- Closes a parts washer's tank, and smothers a fire in it by falling shut.
- Datum: the hinge pin, with the lid parallel to the tank's rim. The rim lies 2.8 mm below the pin and reaches 540 mm forward; it is 775 mm long with 65 mm corners. The lid closes 0.6° further, until its front meets the rim.
- A hinge leaf, 609 mm long, lies under the lid from 3.6 to 18 mm in front of the pin, its top 2.8 mm above it.
- A stiffener, 736 x 104 mm, bears on the lid's underside 9.8 mm above the pin, centred 288 mm in front. With the leaf it weighs 1.2 kg.
- A stay lifts with 4.0 N m when shut and 8.5 N m at 58°, where the lid must stay up.
- One hand lifts the front edge with under 25 N.
- 20,000 a year.

Weight decides the sheet. In 0.8 mm DC01 the lid is about 3.0 kg, or 4.2 kg with stiffener and leaf. At 58° its weight acts 145 mm in front of the pin: 41 N x 0.145 m = 6.0 N m, against the stay's 8.5. Sheet of 1.2 mm would raise that to about 8.1 N m, and the lid would barely stay up. Shut, it lifts with (11.6 - 4.0) / 0.56 = 14 N.

Thin sheet needs shape. The lid is drawn with its middle raised 7 mm inside a 26 mm border, which stiffens it and gives the stiffener its flat seat.

At 810 x 560 mm it overhangs the rim at the front and sides, and a 14 mm skirt hangs outside the rim to keep air from a fire. At the rear the lid's 98 mm corners cross over the rim's, so from 108 mm before the back edge the skirt is only 5 mm deep. Along the hinge it is left off, and the leaf lies on flat sheet.

The model, in OpenSCAD:

```openscad
// Lid, the right way up, centred on x = y = 0 with its back toward +y.
// The hinge pin runs along x at y = 280.8, z = -3.6.

$fn = 192;

THIN = 0.8;
THIN_R = 2.4;
LID_L = 810;
LID_W = 560;
LID_CORNER = 98;
LID_SKIRT = 14;
LOW_SKIRT = 5;
SKIRT_FROM = 108;
LOW_SKIRT_FROM = 18;
LID_BORDER = 26;
LID_RISE = 7;
LID_SLOPE = 50;  // from the vertical
LID_BLEND = 4;

back = LID_W / 2;
bend = THIN_R + THIN;
eps = 0.01;

// convex body with a rounded rectangular outline; profile lists [corner radius, z] upwards
module rounded(profile) {
    hull()
        for (x = [-1, 1], y = [-1, 1])
            translate([x * (LID_L / 2 - LID_CORNER), y * (LID_W / 2 - LID_CORNER), 0])
                rotate_extrude()
                    polygon(concat(
                        [[0, profile[0][1]]],
                        profile,
                        [[0, profile[len(profile) - 1][1]]]
                    ));
}

// border and raised field, with the skin moved inwards by inset
module pressing_body(inset, bottom) {
    pitch = 90 - LID_SLOPE;
    tangent = LID_BLEND * tan(pitch / 2);
    foot_r = LID_CORNER - LID_BORDER + tangent;
    top_r = LID_CORNER - LID_BORDER - LID_RISE * tan(LID_SLOPE) - tangent;
    edge = bend - inset;
    hollow = LID_BLEND + inset;
    crown = LID_BLEND - inset;

    // border
    rounded(concat(
        [[LID_CORNER - inset, bottom]],
        [for (i = [0:12]) let (a = i * 90 / 12)
            [LID_CORNER - bend + edge * cos(a), -bend + edge * sin(a)]]
    ));

    // blend at the foot of the raised field
    foot = concat(
        [[foot_r, -bend]],
        [for (i = [0:8]) let (a = i * pitch / 8)
            [foot_r - hollow * sin(a), LID_BLEND - hollow * cos(a)]]
    );
    for (i = [0:len(foot) - 2])
        rounded([foot[i], foot[i + 1]]);

    // raised field
    rounded(concat(
        [foot[len(foot) - 1]],
        [for (i = [0:8]) let (a = pitch * (1 - i / 8))
            [top_r + crown * sin(a), LID_RISE - LID_BLEND + crown * cos(a)]]
    ));
}

module lid_pressing() {  // the outer face of its border lies on z = 0
    difference() {
        pressing_body(0, -LID_SKIRT);
        pressing_body(THIN, -LID_SKIRT - eps);
    }
}

difference() {
    lid_pressing();

    // the skirt is low where it passes over the rim
    translate([-LID_L / 2 - 1, back - SKIRT_FROM, -LOW_SKIRT - LID_SKIRT])
        cube([LID_L + 2, SKIRT_FROM + 1, LID_SKIRT]);

    // and left off along the hinge
    difference() {
        translate([-LID_L / 2, back - LOW_SKIRT_FROM, -LID_SKIRT - eps])
            cube([LID_L, 2 * LOW_SKIRT_FROM, LID_SKIRT + 2 * eps]);
        rounded([[LID_CORNER - bend, -LID_SKIRT - 1], [LID_CORNER - bend, 1]]);
    }
}
```
